A magnet-driven pump on a spraying drone needs a housing that joins its motor to its closed can and hangs both from the tank. Measure along the axis from the back of the can's flange. The flange is 56 mm across, and four 2.9 mm tapping screws on a 62 mm circle, at 45° to the upright, come through its 8.5 mm ears and reach 9 mm further. A magnet cup of 41.6 mm turns between 2 and 24 mm, and its 10 mm hub runs on to 28. The motor's face, 42 across, lies at 33, with M3 threads 12.5 either side of the axis and a shaft in the middle. Two posts on the tank end 26 above the axis, 31 either side and 19 along, each with a hole for a 3.5 mm screw. Torque stays below 0.25 N m. Pesticide drips on it. Two per drone, 80,000 a year.

Loads are small and chemicals certain, so I choose glass-filled PP and make the lantern one moulded cup, drawn along the pump's axis.

Its bore is 45 mm at the mouth, about 1.7 mm clear of the turning cup all round, and the wall is 2.5. The floor is 3 mm thick, with a 12 mm hole for the shaft and two for the motor's screws, whose heads lie inside, below the cup. At the mouth a 3 mm flange matches the can. Four ears run 10 mm deep, so the long screws that close the pump also hold it to the lantern.

A flat plate across the top, 72 mm wide, forms both lugs and merges into the barrel. Its two 3.8 mm holes lie across the mould's travel; drilling them in a jig is cheaper than two slides.

The part in FreeCAD (millimetres):

```python
"""Pump lantern. The back of the can's flange is at z = -3, the motor lies toward -z, and y points up to the tank."""

import FreeCAD as App
import Part
from FreeCAD import Vector
from math import cos, radians, sin, tan

INSIDE_R = 1.2


def tangent(angle):
    return tan(radians(angle))


def polar(r, angle):
    return (r * cos(radians(angle)), r * sin(radians(angle)))


def ring_of(r, count, start=0):
    return [polar(r, start + k * 360 / count) for k in range(count)]


def pair(x, y):
    return [(x, y), (-x, y)]


def oblong(x0, x1, y0, y1, z):
    corners = [Vector(x0, y0, z), Vector(x1, y0, z), Vector(x1, y1, z), Vector(x0, y1, z)]
    return Part.makePolygon(corners + corners[:1])


def pad(x0, x1, y0, y1, z0, z1, draft):
    """A block from z0 to z1, narrowing by draft."""
    inset = abs(z1 - z0) * tangent(draft)
    near = oblong(x0, x1, y0, y1, z0)
    far = oblong(x0 + inset, x1 - inset, y0 + inset, y1 - inset, z1)
    return Part.makeLoft([near, far], True, True)


def rod(d, z0, z1, draft=0, spot=(0, 0)):
    """d across at z0, narrowing toward z1."""
    height = abs(z1 - z0)
    base = Vector(spot[0], spot[1], z0)
    direction = Vector(0, 0, 1 if z1 > z0 else -1)
    if draft:
        return Part.makeCone(d / 2, d / 2 - height * tangent(draft), height, base, direction)
    return Part.makeCylinder(d / 2, height, base, direction)


def pegs(d, z0, z1, draft=0, at=((0, 0),)):
    """A round boss or hole at each place."""
    return [rod(d, z0, z1, draft, spot) for spot in at]


CLEARANCE = {3: 3.4, 4: 4.5, 5: 5.5, 6: 6.6, 8: 8.2}
PILOT = {2.9: 2.3, 3.5: 2.8}  # for tapping screws

PUMP_D = 56
PUMP_EARS = ring_of(31, 4, 45)
EAR_D = 8.5
CAN_FLANGE = -3
LANTERN_LOW = -36
PUMP_MOTOR_SCREWS = pair(12.5, 0)
PUMP_LUGS = 31
LUG_Y = 26
LUG_Z = -22

lantern = rod(50, CAN_FLANGE, LANTERN_LOW, 0.6)
lantern = lantern.fuse(rod(PUMP_D, CAN_FLANGE, CAN_FLANGE - 3, 2)).removeSplitter()
lantern = lantern.multiFuse(pegs(EAR_D, CAN_FLANGE, CAN_FLANGE - 10, 1, PUMP_EARS)).removeSplitter()
lug_pad = pad(-PUMP_LUGS - 5, PUMP_LUGS + 5, LUG_Y - 3.2, LUG_Y + 0.2, CAN_FLANGE, LUG_Z - 7, 0.6)
lantern = lantern.fuse(lug_pad).removeSplitter()

# the inside, rounded at its floor
floor = LANTERN_LOW + 3
inside = Part.makeCone(22.5, 22.2, CAN_FLANGE - floor, Vector(0, 0, CAN_FLANGE), Vector(0, 0, -1))
inside = inside.makeFillet(INSIDE_R, [e for e in inside.Edges if abs(e.CenterOfMass.z - floor) < 1e-4])
lantern = lantern.cut(inside)

holes = pegs(PILOT[2.9] + 0.1, CAN_FLANGE, CAN_FLANGE - 10, 0.6, PUMP_EARS)
holes += pegs(12, LANTERN_LOW, LANTERN_LOW + 3)
holes += pegs(CLEARANCE[3], LANTERN_LOW, LANTERN_LOW + 3, at=PUMP_MOTOR_SCREWS)
# through the lugs, along y
holes += [Part.makeCylinder(3.8 / 2, 5, Vector(x, LUG_Y - 4, LUG_Z), Vector(0, 1, 0)) for x in (PUMP_LUGS, -PUMP_LUGS)]
for hole in holes:
    lantern = lantern.cut(hole)

result = lantern.removeSplitter()
Part.show(result)
```
